- Carries the toothed wheel of a riding spur behind the heel. Datum: centre of the collar face that the shank's shoulder bears on, a round hub 12.5 mm across.
- Forward: 7 mm square holes run through an 11 mm stack of collar and heel band. The shank is fixed through them, must not turn, and ends flush. The far mouth is eased to 7.8 mm across.
- Wheel: 32 mm across, 2 mm thick, upright, with its axle 36 mm behind the datum and 9 mm below. It needs 0.3 to 0.8 mm of total side play and 1.5 mm clear of its points.
- Axle: a fixed 4 mm pin with a 5.8 mm countersunk head at each end, the second of them riveted in place.
- Load: 200 N sideways at the axle, without a lasting bend.
- Silver-coloured, lightly ornamented; rain and sweat.
- 200 a year.

Sideways, 200 N at 36 mm puts 7.2 N·m on the shoulder. A neck 11.5 mm wide and 10.5 mm high, with 4.5 mm rounded edges, sees about 45 MPa there and still sits inside the 12.5 mm hub.

The wheel runs in a 2.5 mm slot that reaches 18 mm forward of the axle, 2 mm past the points. That leaves two cheeks 4.5 mm thick. Tied by the riveted pin they share the load at about 80 MPa; one alone would see 156 MPa, close to yield for cast bronze.

I cast the shank solid in phosphor bronze, with its rows of dots, and saw the slot, which is too deep and narrow to core. The cheeks are drilled 4.1 mm together, so that the holes line up, and countersunk for the pin's heads.

A 6.9 mm square tenon stops it turning. Its rim is peened to 7.8 mm to hold the stack for brazing, and its end is ground flush. Bare bronze is reddish brown, so the brazed stack is then silver-plated.

The part in CadQuery (millimetres):

```python
"""Shank. Before it is peened, the tenon is longer by the volume of its head.

x points forward and z up. The brief's datum, on the shoulder, is at (ROOT_X, 0, 0), 5 mm behind the origin.
"""

import math
import cadquery as cq

HEEL_T = 6
ROOT_X = -5
SHANK_H, SHANK_ROUND, CHEEK_R = 10.5, 4.5, 8.3
SHANK_W = 11.5
PIN_X, PIN_Z = -41, -9
SHANK_TOP = ((-14, 4.6), (-23, 3.2), (-33, 0.4))
SHANK_UNDER = ((-27, -9.6), (-21, -7), (-13, -5.8))
DOT_D, DOT_DEEP = 1.2, 0.5
DOT_ROW = ((-8, -1), (-12, -1.4), (-15.5, -1.7), (-19.5, -2.2), (-23, -3), (-26.5, -4), (-29, -5))
DOT_FORK = ((-32, -5.2), (-34.5, -5), (-37, -4.7), (-31, -7), (-32.5, -8.4), (-34, -9.8), (-36, -11.3))  # the row forks, and closes round the pin
DOT_RING_R, DOT_RING, DOT_RING_FROM, DOT_RING_PITCH = 4.6, 9, 75, 29
SLOT_W, SLOT_DEEP = 2.5, 18
TENON, TENON_PLAY, PEEN_D = 7, 0.1, 7.8  # brazed square tenon; its rim is peened only enough to hold it in the fire
ROWEL_D = 32
PIN_HOLE_D = 4.1
PIN_HEAD_D = 5.8


def round_pin(radius, angle):
    """The point (x, z) at this radius and angle about the pin."""
    a = math.radians(angle)
    return PIN_X + radius * math.cos(a), PIN_Z + radius * math.sin(a)


def head_tangent(angle):
    a = math.radians(angle)
    return -math.sin(a), math.cos(a)


def shank_casting():
    """The neck and its round head, with the dots cast in."""
    half = SHANK_H / 2
    start, end = 95, 95 + 215
    shank = (
        cq.Workplane("XZ")
        .moveTo(0, half)
        .spline([*SHANK_TOP, round_pin(CHEEK_R, start)], tangents=[(-1, 0), head_tangent(start)], includeCurrent=True)
        .threePointArc(round_pin(CHEEK_R, (start + end) / 2), round_pin(CHEEK_R, end))
        .spline([*SHANK_UNDER, (0, -half)], tangents=[head_tangent(end), (1, 0)], includeCurrent=True)
        .close()
        .extrude(SHANK_W / 2, both=True)
        .faces("|Y")
        .edges("not %LINE")
        .fillet(SHANK_ROUND)
    )
    shank = shank.cut(
        cq.Workplane("YZ", origin=(ROOT_X, 0, 0)).rect(2 * SHANK_W, 2 * SHANK_H).extrude(-2 * ROOT_X)
    )
    dots = [*DOT_ROW, *DOT_FORK, *(round_pin(DOT_RING_R, DOT_RING_FROM + DOT_RING_PITCH * k) for k in range(DOT_RING))]
    centres = []
    for x, z in dots:
        line = cq.Edge.makeLine(cq.Vector(x, -SHANK_W, z), cq.Vector(x, SHANK_W, z))
        face_y = min(v.Y for v in line.intersect(shank.val()).Vertices())
        centres += [(x, z, side * (face_y - DOT_D / 2 + DOT_DEEP)) for side in (1, -1)]
    return shank.cut(cq.Workplane("XZ").pushPoints(centres).sphere(DOT_D / 2, combine=False))


peened = True

side = TENON - TENON_PLAY
peen_h = (PEEN_D - side) / 2
square = cq.Sketch().rect(side, side)
root = cq.Workplane("YZ", origin=(ROOT_X, 0, 0))
tenon = root.placeSketch(square).extrude(HEEL_T - ROOT_X).union(
    cq.Workplane(obj=cq.Solid.makeCone(side / 2, PEEN_D / 2, peen_h, cq.Vector(HEEL_T - peen_h, 0, 0), cq.Vector(1, 0, 0)))
)
if not peened:
    tenon = root.placeSketch(square).extrude(tenon.val().Volume() / side**2)

shank = (
    shank_casting()
    .union(tenon)
    .cut(cq.Workplane(origin=(PIN_X, 0, PIN_Z)).box(2 * SLOT_DEEP, SLOT_W, 2 * ROWEL_D))
)
for plane, y in (("XZ", -SHANK_W / 2), ("ZX", SHANK_W / 2)):
    shank = shank.copyWorkplane(cq.Workplane(plane, origin=(PIN_X, y, PIN_Z))).cskHole(
        PIN_HOLE_D, PIN_HEAD_D, 90, SHANK_W
    )

result = shank
```
